Please design the axle at the front lower pivot of a powered prosthetic ankle. We need 10 a year.

It sits in two aluminium lugs with 8 H7 holes. Measured from the ankle's middle plane, the lugs' outer faces are at 23 mm on each side, and each lug is 4.5 mm thick. Outside each lug a crank swings on a PTFE-lined bush: bore 8 mm, 5.5 mm long with a 1 mm flange toward the lug. Each crank wants 0.1 mm of play at both faces. A bought M4 × 5 screw with a 12 mm wafer head keeps it on.

At the ankle's peak torque each crank presses on the axle with up to 2.6 kN, square to it. The cranks swing with every step, without grease, inside a shoe. The axle must not turn or creep in the lugs.

The cranks load the axle outside its supports. The force acts in the middle of the bush's body, about 3.4 mm beyond the lug's face, so each end bends with 2,600 × 3.35 = 8.7 N m. A short pin in a 4.5 mm lug would work loose under that, so one axle runs right through and the two ends balance each other.

It is 57.4 mm long: 46 mm between the lugs' outer faces, and 5.7 mm at each end for bush and play. The middle is ground 0.03 mm over 8 mm for a press fit, and the ends 0.06 mm under it to run in the bushes. Both ends are tapped M4, 6.2 mm deep, for the screws. At the lug's face the thread leaves a section of 46 mm³, which bears about 190 MPa.

Stainless 420, cut from bar, hardened and ground, gives the bushes a hard, smooth track. Sweat can still pit this grade in time, and a pitted track wears the bushes' PTFE: passivate the axle after grinding, and look at the tracks whenever a crank is off. Small chamfers lead the ends in. A sharp step of 0.045 mm at the middle would shave the aluminium as it is pressed in and loosen the fit, so each end of the middle has a ground taper, 0.5 mm long, down to the diameter of the running end. Each lug then grips the axle from about 0.3 mm behind its outer face, over 4.2 mm. There the axle bends with 2,600 × 3.7 = 9.6 N m, and its section of 47 mm³ bears about 200 MPa.

The model, in CadQuery:

```python
"""Front axle. It stands with one end on z = 0; the ankle's middle plane is at z = 28.7."""

import math
import cadquery as cq

PLAY = 0.1  # end float at each face
RUNNING, TIGHT = 0.06, 0.03  # under and over the hole
LEAD_IN = 0.3
TAPER = 0.5  # length, from a press fit down to the running end, so that it doesn't shave its hole
PITCH = {1.6: 0.35, 2: 0.4, 2.5: 0.45, 3: 0.5, 4: 0.7, 5: 0.8, 6: 1, 8: 1.25, 12: 1, 16: 1, 18: 1}
PIN_D = 8
BUSH_FLANGE = 15
FLANGE_T = 1
FLANGE_SPOT = (BUSH_FLANGE + 0.5, 0.5)  # it sinks the front cranks' flanges, so that the ankle stays under 60 wide
LINK_T = 4.5
JOURNAL = LINK_T + FLANGE_T + 2 * PLAY
PULLER, PULLER_DEPTH = 4, 6.2  # the thread in each pin, for its cap or a puller
OUTER_Y = 23.5  # the outside of the cheeks
FRONT_Y = OUTER_Y - FLANGE_SPOT[1]


def turn(profile):
    """Revolves a profile in radius and z."""
    return cq.Workplane("XZ").polyline(profile).close().revolve(360, (0, 0, 0), (0, 1, 0))


def tapped(d, depth):
    """A blind thread, with the tap drill's hole and point beyond it."""
    core, deep = round(d - PITCH[d], 2) / 2, depth + 2 * PITCH[d]
    return turn([
        (0, 0),
        (d / 2, 0),
        (d / 2, depth),
        (core, depth),
        (core, deep),
        (0, deep + core * math.tan(math.radians(20))),
    ])


RUN = PIN_D - RUNNING
run_r, tight_r = RUN / 2, (PIN_D + TIGHT) / 2
length = 2 * (JOURNAL + FRONT_Y)

piece = turn([
    (0, 0),
    (run_r - LEAD_IN, 0),
    (run_r, LEAD_IN),
    (run_r, JOURNAL),
    (tight_r, JOURNAL + TAPER),
    (tight_r, length - JOURNAL - TAPER),
    (run_r, length - JOURNAL),
    (run_r, length - LEAD_IN),
    (run_r - LEAD_IN, length),
    (0, length),
])

thread = tapped(PULLER, PULLER_DEPTH)
result = piece.cut(thread).cut(thread.mirror("XY", (0, 0, length / 2)))
```
